Two of the four rotors on a 136 g quadcopter turn clockwise seen from above, and 200,000 of their propellers are needed a year, each lifting 0.33 N at 5,400 rpm in hover and 0.5 N at 6,600 rpm with up to 6.5 mN m. Heights run from the body's seam on the rotor axis: the drive sleeve tapers from 3.8 mm across at z 15 to 3.6 mm at its top, z 24.8, has a flat 1.5 mm from the axis at that top, and takes a 1.4 x 5 mm screw with a 2.7 mm head from above. Under the hub a fixed tower, 5.6 mm across, ends at z 15. A motor cover reaches z 17 from 7.9 out to 16 mm from the axis, a guard closes in to 72.9 mm, and the blades must survive knocks and be changed by the owner.

Hover power falls as the disc grows, so the propeller is 135 mm across, which leaves over 5 mm to the guard. It is moulded in polypropylene, which bends in a knock where a stiffer plastic would snap.

The two blades taper from about 18 mm wide at 23 mm radius to 10.6 mm at the tip. Their pitch falls from about 16 to 9 degrees, since the tip moves faster. The leading edge is high and the trailing edge low, for clockwise turning, and the lowest edge stays clear of the motor cover.

At full lift each blade carries 0.25 N at about 47 mm. On the 8 x 1.2 mm section at the hub that is about 6 MPa.

The hub slides over the sleeve with about 0.05 mm of play a side, and the flat carries the torque. The single screw only holds it down. Its head bears on a 1 mm floor and lies below the hub's top.

The anticlockwise propeller fits the same sleeve, and without a mark the owner could not easily tell them apart. Swapped by the owner, it would push down and tip the craft over at take-off. So each blade bears a raised C, for clockwise, on top near the hub, 3 mm high and 0.2 mm proud. The anticlockwise propeller's designer is asked for an A of the same size. The upper shell's designer is asked for letters of that size too, a C on the front left and rear right arms and an A on the other two, to show the owner where each propeller belongs.

CAD program (FreeCAD, mm):

```python
"""Clockwise propeller."""

import math
import FreeCAD as App
import Part
from FreeCAD import Vector

DRAFT = 1  # degrees; lets the hub and its cores leave the mould
CLEAR = 1.6
WELL = 3.1
TOWER_TOP = 15
PROP_D, HUB_D, HUB_TOP = 135, 5.6, 28
SLEEVE_D = 3.6
SLEEVE_FLAT = 1.5
SLEEVE_TOP = 24.8
BLADE = [(0, 22.2, 27.5, 7.6, 1.25), (23, 18.5, 27.6, 5.2, 1.05), (46, 14.8, 27.5, 3.2, 0.95), (69, 11.1, 27.4, 1.7, 0.85)]
BLADE_PLAN = [(0.8, -2.2), (5, -5), (PROP_D / 2, -5), (PROP_D / 2, 5.6), (11.5, 14.6), (0.8, 2.2)]
BLADE_LEAD, BLADE_CAMBER, BLADE_EDGE, BLADE_TIP_R = -5.3, 0.045, 0.75, 2.5
LETTER_AT, LETTER_D, LETTER_W, LETTER_H = (10, 0), 3, 0.6, 0.2  # C for clockwise: place, size, stroke and how far it stands proud


def peg(d, root, tip):
    """A round boss or core pin along z, d across at its tip and drafted toward its root."""
    grow = abs(tip - root) * math.tan(math.radians(DRAFT))
    return Part.makeCone(d / 2 + grow, d / 2, abs(tip - root), Vector(0, 0, root), Vector(0, 0, tip - root))


def sleeve_outline(z, grow=0.0):
    r, flat = SLEEVE_D / 2 + grow, SLEEVE_FLAT + grow
    x = math.sqrt(r**2 - flat**2)
    left, right = Vector(-x, flat, z), Vector(x, flat, z)
    return Part.Wire([Part.Arc(left, Vector(0, -r, z), right).toShape(), Part.LineSegment(right, left).toShape()])


def camber_lines(hand):
    """At each radius of a blade: the leading edge, the crown and the trailing edge of its camber line."""
    return [[Vector(r, hand * BLADE_LEAD, high), Vector(r, hand * (BLADE_LEAD + chord / 2), high - drop / 2 + BLADE_CAMBER * chord), Vector(r, hand * (BLADE_LEAD + chord), high - drop)]
            for r, chord, high, drop, _ in BLADE]


def spline(points):
    curve = Part.BSplineCurve()
    curve.interpolate(Points=points, Parameters=[0.0, 1.0, 2.0])
    return curve.toShape()


def upright_edges(shape, x_min, x_max):
    """The edges between the bottom and the top of a prism, within a range of x."""
    return [e for e in shape.Edges if 1 < e.CenterOfMass.z < HUB_TOP and x_min < e.CenterOfMass.x < x_max]


hand = 1

sections = []
for line, row in zip(camber_lines(hand), BLADE):
    top, under = ([spot + Vector(0, 0, side * t / 2) for spot, t in zip(line, (BLADE_EDGE, row[4], BLADE_EDGE))] for side in (1, -1))
    sections.append(Part.Wire([spline(top), Part.LineSegment(top[2], under[2]).toShape(), spline(under[::-1]), Part.LineSegment(under[0], top[0]).toShape()]))

corners = [Vector(x, hand * y, 0) for x, y in BLADE_PLAN]
plan = Part.Face(Part.makePolygon(corners + corners[:1])).extrude(Vector(0, 0, HUB_TOP + 2))
plan = plan.makeFillet(BLADE_TIP_R, upright_edges(plan, PROP_D / 2 - 0.01, PROP_D / 2 + 0.01))
plan = plan.makeFillet(2, upright_edges(plan, HUB_D / 2, PROP_D / 4))
wing = Part.makeLoft(sections, True, False).common(plan)

# its top follows the blade's
letter_x, letter_y = LETTER_AT
letter = Part.makeCylinder(LETTER_D / 2, HUB_TOP + 2, Vector(letter_x, letter_y, 0))
letter = letter.cut(Part.makeCylinder(LETTER_D / 2 - LETTER_W, HUB_TOP + 2, Vector(letter_x, letter_y, 0)))
letter = letter.cut(Part.makeBox(LETTER_D, 2 * LETTER_W, HUB_TOP + 2, Vector(letter_x, letter_y - LETTER_W, 0)))
letter = letter.common(wing.translated(Vector(0, 0, LETTER_H)))

blade = wing.fuse(letter)
prop = peg(HUB_D, HUB_TOP, TOWER_TOP + 0.4)
prop = prop.multiFuse([blade, blade.rotated(Vector(0, 0, 0), Vector(0, 0, 1), 180)]).removeSplitter()
prop = prop.cut(Part.makeLoft([sleeve_outline(z, g) for z, g in ((TOWER_TOP, 0.16), (SLEEVE_TOP, 0.05))], True, True))
prop = prop.cut(peg(WELL, HUB_TOP + 2, SLEEVE_TOP + 1))
prop = prop.cut(peg(CLEAR, HUB_TOP, SLEEVE_TOP - 1))

result = prop.removeSplitter()
Part.show(result)
```
